Carries current from a removable battery to a soldered lead in a small amphibious toy: 4 A running, 7 A at most. Two per toy, identical, 200,000 a year.

Datum: centre of a 2.15 mm pilot hole in the bay's floor; y toward the battery, z up; mm.
- The bay's rear wall stands at y −3.9 at the floor and leans back to y −4.5 at the rim.
- The battery's end face is at y 8.5 and can move back to y 8.0 in a knock.
- Its terminal covers x ±4.5, z 16.5 to 27.
- With the battery upside down, the terminals lie at z 5 to 15.5. Nothing may touch them then.
- The lead, Ø1.6, comes up through the floor at x 7, y 0.
- The battery slides in from above, many hundred times.
- The air is damp and sometimes salty.

A leaf of phosphor bronze, 7 × 0.5 mm, is spring and conductor in one. At 7 A it carries 2 A/mm². Nickel plating protects it from salt air.

The foot lies flat on the floor, with a 2.8 mm hole for the screw and a tab with a 1.7 mm hole, where the lead is soldered. From there the free leaf rises 19 mm at 75°, then turns back by 45°. The knee touches at z 20.5, inside the terminal, and the bent-back tip of 5 mm guides the battery in from above. A tip of 3 mm would end at y 7.95, barely behind a battery that comes in at y 8.0.

The lean also protects against a reversed battery. The seated battery holds the leaf back, so at z 15.5 its front is at y 7.7 and misses the lower terminals by 0.8 mm, or 0.6 after a knock. This holds only for a seated battery. On its way in or out, an upside-down one wipes its terminals over both knees and is connected the wrong way round for a moment. The lean can't prevent that, so the main board must keep the transistor that blocks a reversed battery.

The leaf gives about 2.5 N per millimetre (3EI/L³ over the 21.3 mm of heel and leg). Nickel at 7 A wants about 3 N. At 78° with a turn of 42°, the knee would stand only 0.25 mm past the battery's face and press with 0.6 N. At 75° and 45° the free knee stands 1.2 mm past the face and presses with 3 N, to be tested. A progressive die cuts and bends the leaf from strip.

CAD program (FreeCAD, mm):

```python
"""Contact. The origin is under its screw; the wire is soldered into the tab. Drawn free: the seated battery holds the knee back by 1.2."""

import FreeCAD as App
import Part
from FreeCAD import Vector
from math import cos, radians, sin

CONTACT_W = 7
CONTACT_T = 0.5
CONTACT_R = 1.5
CONTACT_FOOT = (-3.5, 2.8)
CONTACT_LEG = 19
CONTACT_TIP = 5
CONTACT_LEAN = 75
CONTACT_TURN = 45

CONTACT_TAB = 7

t = CONTACT_T


def heading(angle):
    """The direction in the YZ plane at an angle from +y."""
    return Vector(0, cos(radians(angle)), sin(radians(angle)))


# Centres of the two bends
heel = Vector(-CONTACT_W / 2, CONTACT_FOOT[1], t + CONTACT_R)
knee = heel + heading(CONTACT_LEAN) * CONTACT_LEG
end = CONTACT_LEAN + CONTACT_TURN


def side(r):
    """One side of the strip, from foot to tip, with bends of radius r."""
    foot = Vector(heel.x, CONTACT_FOOT[0], heel.z - r)
    a, b, c = [heel + heading(angle - 90) * r for angle in (0, CONTACT_LEAN / 2, CONTACT_LEAN)]
    d, e, f = [knee + heading(angle - 90) * r for angle in (CONTACT_LEAN, CONTACT_LEAN + CONTACT_TURN / 2, end)]
    tip = f + heading(end) * CONTACT_TIP
    edges = [
        Part.LineSegment(foot, a).toShape(),
        Part.Arc(a, b, c).toShape(),
        Part.LineSegment(c, d).toShape(),
        Part.Arc(d, e, f).toShape(),
        Part.LineSegment(f, tip).toShape(),
    ]
    return edges, foot, tip


outer, outer_foot, outer_tip = side(CONTACT_R + t)
inner, inner_foot, inner_tip = side(CONTACT_R)
tip_end = Part.LineSegment(outer_tip, inner_tip).toShape()
foot_end = Part.LineSegment(inner_foot, outer_foot).toShape()
profile = Part.Wire(outer + [tip_end] + inner[::-1] + [foot_end])
strip = Part.Face(profile).extrude(Vector(CONTACT_W, 0, 0))

tab = Part.makeBox(CONTACT_TAB + 2, 2 - CONTACT_FOOT[0], t, Vector(0, CONTACT_FOOT[0], 0))
contact = strip.fuse(tab).removeSplitter()

screw_hole = Part.makeCylinder(2.8 / 2, 2, Vector(0, 0, -1))
wire_hole = Part.makeCylinder(1.7 / 2, 2, Vector(CONTACT_TAB, 0, -1))
contact = contact.cut(screw_hole).cut(wire_hole)

result = contact
Part.show(result)
```
